- Joins a servo's output shaft to the potentiometer that reads its angle. Any play here becomes steering error.
- Datum: centre of the floor of the shaft's pocket, measured downward from it.
- Pocket: round-ended slot, 5.2 x 3.0 mm, 1.7 mm deep.
- Potentiometer: flatted blade 1.5 mm thick and 3 mm wide, entering from below. Its end stops 0.2 mm short of the floor and has a 0.3 mm chamfer.
- A fixed boss lies 1.9 mm from the floor; don't touch it.
- Load: only the potentiometer's friction, over ±100°.
- -10 to 50 °C, some gear grease.
- Fitted blind onto the blade, by hand. 1,500 a year.

Zero play on both sides means two press fits in one tiny piece. Acetal suits that: it gives a little, so the squeeze loads neither blade nor pocket much. A mould would not hold both fits, so it is milled, slot and outline in one set-up, then sawn off its block.

The outline is 5.22 x 3.02 mm, 0.02 mm over the pocket. The slot is 1.48 mm wide, 0.02 mm under the blade. It is 3.8 mm long, which leaves 0.4 mm at each edge of the blade, so only the flats grip and a small offset along the slot does not keep the blade out. That leaves 0.77 mm of wall beside each flat. Once gripped, the blade has no free room sideways: as the shaft turns, any offset between the axes pushes on the potentiometer's shaft, and only the acetal's give and that shaft's own play take it up. So the two axes must be kept in line.

At 1.6 mm thick it stays 0.3 mm off the boss. The slot's lower mouth has a 0.3 mm chamfer, which meets the one on the blade when the shaft is lowered unseen.

The model, in CadQuery:

```python
"""Sensor coupler. Squeezed between the output shaft's pocket and the potentiometer's blade, so that the angle is read without play"""

import cadquery as cq

LEAD_IN = 0.3
KEY_W = 3
KEY_L = 5.2
COUPLER_T, COUPLER_SLOT_L, COUPLER_SLOT_R, COUPLER_PRESS = 1.6, 3.8, 0.55, 0.02
POT_BLADE = 1.5

slot = (
    cq.Workplane("XY")
    .rect(COUPLER_SLOT_L, POT_BLADE - COUPLER_PRESS)
    .extrude(-COUPLER_T)
    .edges("|Z")
    .fillet(COUPLER_SLOT_R)
)

coupler = (
    cq.Workplane("XY")
    .slot2D(KEY_L + COUPLER_PRESS, KEY_W + COUPLER_PRESS)
    .extrude(-COUPLER_T)
    .cut(slot)
)

# Edges of the opening in the lower face
coupler = (
    coupler.faces("<Z")
    .wires(cq.selectors.LengthNthSelector(0))
    .edges()
    .chamfer(LEAD_IN)
)

result = coupler
```
